- Closes the underside of a slew pinion's case against stones and mud, and comes off for service.
- Datum: pinion axis and the case's lower rim. The case has a 72 mm outside radius; the pinion ends 2 mm above the rim.
- The slew axis is 212 mm away. A fixed ring guard of 186 mm radius stands round it, open for 17.5 degrees to each side of the pinion.
- A turning flange of 200 mm radius, also round the slew axis, passes 5 mm below the rim.
- M6 screws with 10 mm heads, 6 mm high, go up into the plate above.
- No working load beyond thrown stones and packed mud. 300 a year.

The turning flange decides the thickness. It passes 5 mm under the rim, so a 3.42 mm sheet leaves 1.6 mm of running room; 4.76 mm plate would leave almost none.

The outline is the case's 72 mm circle with a bite of 187 mm radius cut out round the slew axis. That clears the ends of the ring guard by 1 mm, and the cover still overlaps the turning flange by 13 mm, so little grit gets in between them. The two sharp tips are rounded to 3 mm.

The screw heads hang lower than the flange's top, so they must stay outside its 200 mm radius. Four 6.6 mm holes lie at 58 mm radius, two beside the pinion and two on the side away from the ring. The nearest is 212 mm from the slew axis, which leaves its head about 7 mm clear.

It is a flat S355 piece, laser cut with its holes and painted.

The model, in build123d:

```python
"""Pinion cover. The origin lies on the pinion axis at the cover's underside; the case's lower rim is at z = COVER_T."""

import math
from build123d import *

COVER_T = 3.42
MODULE = 4
RING_TEETH = 86
PINION_TEETH = 20
MOTOR_R, MOTOR_ANGLE = MODULE * (RING_TEETH + PINION_TEETH) / 2, -82
MOTOR_AT = (MOTOR_R * math.cos(math.radians(MOTOR_ANGLE)), MOTOR_R * math.sin(math.radians(MOTOR_ANGLE)))
GUARD_R = 186
CASE_R = 72
COVER_SCREW_R, COVER_SCREW_ANGLES = 58, (0, 180, 240, 300)


def polar(radius, angle):
    return radius * math.cos(math.radians(angle)), radius * math.sin(math.radians(angle))


COVER_SCREWS = [polar(COVER_SCREW_R, angle) for angle in COVER_SCREW_ANGLES]

with BuildPart() as cover:
    with BuildSketch() as outline:
        Circle(CASE_R)
        with Locations((-MOTOR_AT[0], -MOTOR_AT[1])):
            Circle(GUARD_R + 1, mode=Mode.SUBTRACT)
        fillet(outline.vertices().group_by(Axis.Y)[-1] + outline.vertices().group_by(Axis.Y)[-2], 3)
    extrude(amount=COVER_T)
    with Locations(*COVER_SCREWS):
        Hole(6.6 / 2)

result = cover.part
```
